A finger of this robotic hand closes when a drum winds in its tendon, a 0.4 mm braided cord. The drum needs designing.

It sits on a 3.99 mm shaft with a flat 1.5 mm from the axis. Take the plane in which the tendon leaves as z = 0. On the −z side another layer's tendon can pass at z = −3.5, and a bearing support stands at z = −3. On the +z side a post stands at z = 10. The shaft's flat covers z = 2.5 to 6.5 in every position.

A torque of 0.125 N m must give a pull of about 20 N. A rare stall triples both. Full closing takes in 26 mm of tendon, and the pull should stay constant over it. The tendon's end must be tied on with the drum in place. Forty are needed each year.

Pull and torque set the winding radius: 125 / 20 = 6.2 mm to the cord's centre, hence a 12 mm core. One turn takes in 39 mm. The whole 26 mm stroke fits in less than a turn, so the cord never has to climb on itself and the pull stays even.

I turn the drum from acetal bar. The groove is 2 mm wide between 1 mm flanges, 20 mm across. The drum then reaches only 2 mm toward the passing tendon and the support.

Everything else goes on the free side. A hub 15 mm across and 5 mm long ends at z = 7, clear of the post. Its M2.5 set screw, at z = 4.5, bears on the flat and has about 5.5 mm of thread.

A 1 mm hole through the flange, 8.6 mm from the axis, comes out just outside the hub. The cord passes through it and is tied round the hub, where fingers can reach.

The model, in FreeCAD:

```python
"""Pair drum."""

import FreeCAD as App
import Part
from FreeCAD import Vector

HUB_D = 15
HUB_L = 5
SET_SCREW = (2.5, 6)
SHAFT_BORE = 4.03
DRUMS = {"pair": 20, "lone": 28}  # flanges
DRUM_CORE = 12  # alike on all drums: the lone finger gets twice the torque, so it pulls as hard as the two that it opposes
DRUM_W = 4
DRUM_GROOVE = 2
KNOT_HOLE = 1  # the tendon goes through it and is tied round the hub
KNOT_R = 8.6
DRUM_SCREW_Z = (DRUM_W + HUB_L) / 2


def set_screw_hole(z):
    """M2.5, from +x into the bore."""
    return Part.makeCylinder(SET_SCREW[0] / 2, HUB_D, Vector(0, 0, z), Vector(1, 0, 0))


kind = "pair"

flange = DRUMS[kind]
top = DRUM_W / 2 + HUB_L

hub = Part.makeCylinder(HUB_D / 2, top)
hub = hub.makeChamfer(0.4, [e for e in hub.Edges if e.CenterOfMass.z > top - 0.01])
part = Part.makeCylinder(flange / 2, DRUM_W, Vector(0, 0, -DRUM_W / 2))
part = part.fuse(hub).removeSplitter()

groove_base = Vector(0, 0, -DRUM_GROOVE / 2)
groove = Part.makeCylinder(flange, DRUM_GROOVE, groove_base).cut(
    Part.makeCylinder(DRUM_CORE / 2, DRUM_GROOVE, groove_base)
)
part = part.cut(groove)

part = part.cut(Part.makeCylinder(SHAFT_BORE / 2, DRUM_W + top, Vector(0, 0, -DRUM_W)))
part = part.cut(set_screw_hole(DRUM_SCREW_Z))
part = part.cut(Part.makeCylinder(KNOT_HOLE / 2, DRUM_W, Vector(-KNOT_R, 0, 0)))

result = part.removeSplitter()
Part.show(result)
```
